Pivot for the ends of a robot's knee link, one at the drive crank and one at the shin.

- The pin is carried on one side only, by a lever of aluminium 7075-T6 with an 11 mm hole. The crank is 11 mm thick, the shin's lever 10.9 mm. One design should serve both.
- Datum: the lever face toward the link. Behind the lever another part passes 1 mm away, so nothing may stand out there.
- Link: 10 mm wide, with a lined bush of 12 mm bore over its whole width. It needs 0.2 mm of play at each side and must not slide off.
- The link pulls or pushes with up to 11.1 kN and swings 120° on the pin, without grease. The load is highest with the knee straight or fully bent, where the drive's 200 N m acts on an arm of only 18 mm.
- The pin is pushed through the link into the lever in one stroke.
- 160 a year.

One-sided support makes bending and the pressure in the lever's hole decide. The load acts 5.2 mm from the lever face: 11,100 N × 5.2 mm = 58 N m. On the 14 mm shank that is about 215 MPa, so the pin is turned from quenched and tempered 42CrMo4, which yields at 750 MPa or more, and blackened.

The levers of the brief are too thin for this load. With an 11 mm shank, 10.5 mm long, the pressure at the mouth of the hole would reach 11,100 / (11 × 10.5) × (1 + 6 × 10.45 / 10.5) = 670 MPa, but 7075-T6 yields at about 500 MPa, so the hole would widen and the pin work loose. The shank is therefore 14 mm thick and 14 mm long, which brings the pressure down to 11,100 / (14 × 14) × (1 + 6 × 12.2 / 14) = 353 MPa.

The pieces round the pin must change with it. The designers of the crank and the shin are asked to make their levers 3.5 mm thicker toward the link, 14.5 and 14.4 mm, with 14 mm holes and eyes of 28 mm. The link's designer is asked for eyes of 25 mm and bushes of 15 mm bore and 17 mm outside. The heads then sit 3.5 mm farther out, and the one at the shin would touch the edge of the thigh's back cover as the knee bends, so the cover's designer is asked to trim that edge to leave 1 mm free. The pin doesn't fit the levers and the link without these changes.

The shank is 14.04 mm, a press fit in the 14 mm hole. At 14 mm long it ends inside both levers. The journal is larger, 14.975 mm, and its step seats on the lever face. That sets the depth without a gauge and gives the bush running clearance. Bush pressure is 11,100 / (15 × 10) = 74 MPa; a steel bush lined with bronze and PTFE takes about 140 MPa in slow swinging.

The journal is 10.4 mm long: the link's 10 mm and 0.2 mm of play at each side. A 20 mm head, 3 mm thick, overlaps the bush and keeps the link on. Because the head is on the link's side, one stroke of the press fits pin and link together.

CAD program (build123d, mm):

```python
"""Link pin."""

from build123d import *

PIN_PRESS, F7 = 0.04, 0.025  # a pin's shank in a reamed hole; its journal in a plain bush, ISO 286
LEAD_IN = 0.4
LINK_BUSH = (15, 17, 10)
LINK_SHANK = 14  # as long as it is thick, to spare the mouth of the aluminium hole
LINK_PLAY = 0.2


def turned(*points, place=Location(), mode=Mode.ADD):
    """Revolves a half section of (diameter, z) or (diameter, z, chamfer) about z."""
    at, section = [Vector(p[0] / 2, 0, p[1]) for p in points], []
    for k, p in enumerate(points):
        section += [at[k] + (at[j % len(at)] - at[k]).normalized() * p[2] for j in (k - 1, k + 1)] if len(p) > 2 else [at[k]]
    revolve(place * Face(Wire.make_polygon(section)), Axis.Z.located(place), mode=mode)


d, length = LINK_BUSH[0] - F7, LINK_BUSH[2] + 2 * LINK_PLAY
with BuildPart() as pin:
    turned((0, length + 3), (20, length + 3, 0.8), (20, length), (d, length), (d, 0), (LINK_SHANK + PIN_PRESS, 0), (LINK_SHANK + PIN_PRESS, -14, LEAD_IN), (0, -14))

result = pin.part
```
